A prosthetic hand keeps its grip by a coil spring that presses outward in a bore. This small part sits inside the coil, on the shaft that leads to the digits. When the digits push back, it must press a spring end so that the coil opens. When the motor drives, either way, it is pushed round through the end behind the dog. Measure from the shaft's axis and from the front of a 5.4 mm long room.
- Shaft: a square of 2.24 mm, its corners turned to 2.98 mm across.
- Spring ends: 0.6 mm wire, one either side of the x axis. Each lies parallel to a line at 40°, 0.9 mm inside it, from radius 7.3 in to 4.7. They are 0.6 and 4.9 mm from the front.
- Coil: inside radius 7.9.
- Driver: surrounds this part with a 6.6 mm bore, open towards the spring ends. The opening's sides run parallel to the wires, 0.4 mm outside them.
- Torque: 100 N mm, both ways, in grease.
- 600 a year.

The job needs a hub that turns inside the driver and one dog that stands between the two wire ends.

The hub is 6.52 mm across, so the driver's 6.6 mm bore guides it with little play. The dog's flanks stand 0.2 to 0.3 mm clear of the wires. It therefore touches only one at a time. But the part turns to close that gap, and flanks parallel to the wires would meet them after 2.4° on the dog's sharp outer corner. So each flank is set at 37.5° to the x axis, on a line 1.2 mm from the shaft's axis; after a turn of 2.5° it lies flat on the wire. The dog reaches to radius 7.2, which covers nearly all of the straight wire and stays 0.7 mm inside the coil.

The part is 5.2 mm long because the wire ends lie at different depths and both must meet the dog. At a radius of 6 to 7 mm, 100 N mm is only 17 to 14 N, so strength is no issue; wear under the hard wire is. I use 42CrMo4, milled from a flat, with the square broached. Fillets of 0.8 mm join dog and hub. When the driver has turned 5.4° to press a wire on the dog, the edge of its bore clears the fillet by 0.04 mm; a fillet of 1.25 mm would stand 0.05 mm in its way.

The part in CadQuery (millimetres):

```python
"""Lock cam. A load from the digits presses its dog on a tang the way that opens the spring against the bore."""

import math
import cadquery as cq


def polar(radius, angle, centre=(0, 0)):
    return centre[0] + radius * math.cos(math.radians(angle)), centre[1] + radius * math.sin(math.radians(angle))


RUN = 0.04  # running clearance, off the shaft
END = 0.2  # end play in the 5.4 mm room
MOTOR_FLANGE_T = 2
RING_W = 3.2
LOCK_END_Y = 10.6
CARRIER_D = 15
DRIVER_Y = MOTOR_FLANGE_T + RING_W
DRIVER_L, DRIVER_BORE_D = LOCK_END_Y - END - DRIVER_Y, 6.6  # driver and cam are equally long
CAM_REACH, CAM_FILLET = 7.2, 0.8  # the fillets clear the edge of the driver's bore
WIRE_D = 0.6
TANG_ANGLE = 40
TANG_BEND_R = 0.9
CAM_TURN = 2.5  # degrees, either way, until a flank lies flat on a tang
SUN_SQUARE = 2.3
SQUARE_R = 0.3


def wedge(offset, angle, reach):
    """The sector about +x between lines at the angle on either side, with each side set in by the offset."""
    apex = (offset / math.sin(math.radians(angle)), 0)
    return [apex, polar(reach, -angle, apex), polar(reach, angle, apex)]


dog = (
    cq.Workplane("XY")
    .polyline(wedge(TANG_BEND_R + WIRE_D / 2, TANG_ANGLE - CAM_TURN, CARRIER_D))
    .close()
    .extrude(DRIVER_L)
    .intersect(cq.Workplane("XY").circle(CAM_REACH).extrude(DRIVER_L))
)

square = (
    cq.Workplane("XY")
    .rect(SUN_SQUARE, SUN_SQUARE)
    .extrude(DRIVER_L)
    .edges("|Z")
    .fillet(SQUARE_R)
)

cam = (
    cq.Workplane("XY")
    .circle((DRIVER_BORE_D - 2 * RUN) / 2)
    .extrude(DRIVER_L)
    .union(dog)
    .edges("|Z")
    .filter(lambda e: 0 < e.Center().x < DRIVER_BORE_D / 2 and abs(e.Center().y) > 0.1)
    .fillet(CAM_FILLET)
    .cut(square)
)

result = cam
```
